The body of a direct-drive spindle motor holds the stator and the front bearing, and hangs the whole spindle on its mounts.

Datum: the front face on the axis, distances to the rear.
- Front bearing: 62 mm outside, 16 mm wide, flush with the face. A cap holds it with four M5 screws on an 80 mm circle.
- Stator: 100 mm outside, from 55 to 95 mm, bonded in. Its windings, 90 mm across, stand out 14 mm at each end.
- End cover at 140 mm: a 99.94 mm spigot, 6 mm long, and four M6 screws on a 120 mm circle.
- Mounting angles: flat faces 66 mm either side of the axis, each with three M6 screws 6 mm above it, at 22, 70 and 118 mm.
- Motor leads leave at the top, at 103 mm, through an 18 mm bush.

Below the angles the body hangs between plates 140 mm apart. It carries 30 kg, and up to 1.4 kN of shaking if the rotor starts unbalanced. The air is dry. 150 a year.

Bearing seat, stator bore and spigot bore must share one axis and stay round, so this is a turned part. I take C45 steel: stiff, and it grows with heat like the bearing. It is painted outside with the fits masked.

The body is 139.7 mm across and 140 mm long. The front bearing sits in a 62 mm bore against a 55 mm shoulder. The stator slides in from the rear, into 100.04 mm, until it meets a step down to 95 mm. That smaller bore runs forward to 30 mm, clear of the windings. The same 100.04 mm bore centres the end cover.

Two flats are milled 132 mm apart for the angles. Over the stator the wall there is about 16 mm thick. The M6 threads are 11.5 mm deep and their drillings 14.5 mm, so they stay just short of the bore. At 6 kN a screw and a friction of 0.15, six screws hold 5.4 kN, against 1.4 kN of shaking and 0.3 kN of weight.

The model, in CadQuery:

```python
"""Motor housing."""

import cadquery as cq

PITCH = {5: 0.8, 6: 1}

MOTOR_D, MOTOR_L, MOTOR_FLAT = 139.7, 140, 66
STATOR_D = 100
STATOR_Z = -55
LEADS_Z = -103
LEAD_PORT, LEAD_HOLE = (0, MOTOR_D / 2, LEADS_Z), 18
FRONT_BEARING = (30, 62, 16)
WING_SCREWS = [(6, z) for z in (-22, -70, -118)]


def tap(d, places, depth):
    """Blind tapped holes, drilled three pitches deeper than the thread."""
    thread = places.circle(d / 2).extrude(depth)
    core = places.circle(round(d - PITCH[d] + 0.01, 1) / 2).extrude(depth + 3 * PITCH[d])
    return thread.union(core)


_, seat, wide = FRONT_BEARING
profile = [
    (seat + 1, 0), (MOTOR_D - 2, 0), (MOTOR_D, -1), (MOTOR_D, -MOTOR_L),
    (STATOR_D + 2, -MOTOR_L), (STATOR_D + 0.04, 1 - MOTOR_L), (STATOR_D + 0.04, STATOR_Z),
    (95, STATOR_Z), (95, -30), (55, -30), (55, -wide), (seat, -wide), (seat, -0.5),
]
housing = (
    cq.Workplane("XZ")
    .polyline([(d / 2, z) for d, z in profile])
    .close()
    .revolve(360, (0, 0, 0), (0, 1, 0))
)

flats = cq.Workplane("XY").rect(2 * MOTOR_FLAT, 2 * MOTOR_D).extrude(-MOTOR_L)
housing = housing.intersect(flats)

wing_screws = tap(6, cq.Workplane("YZ", origin=(-MOTOR_FLAT, 0, 0)).pushPoints(WING_SCREWS), 11.5)
cap_screws = tap(5, cq.Workplane("YX").polarArray(40, 0, 360, 4), 10)
bell_screws = tap(6, cq.Workplane("XY", origin=(0, 0, -MOTOR_L)).polarArray(60, 45, 360, 4), 12)
lead_hole = cq.Workplane("XZ", origin=LEAD_PORT).circle(LEAD_HOLE / 2).extrude(22, both=True)

result = (
    housing
    .cut(wing_screws)
    .cut(wing_screws.mirror("YZ"))
    .cut(cap_screws)
    .cut(bell_screws)
    .cut(lead_hole)
)
```
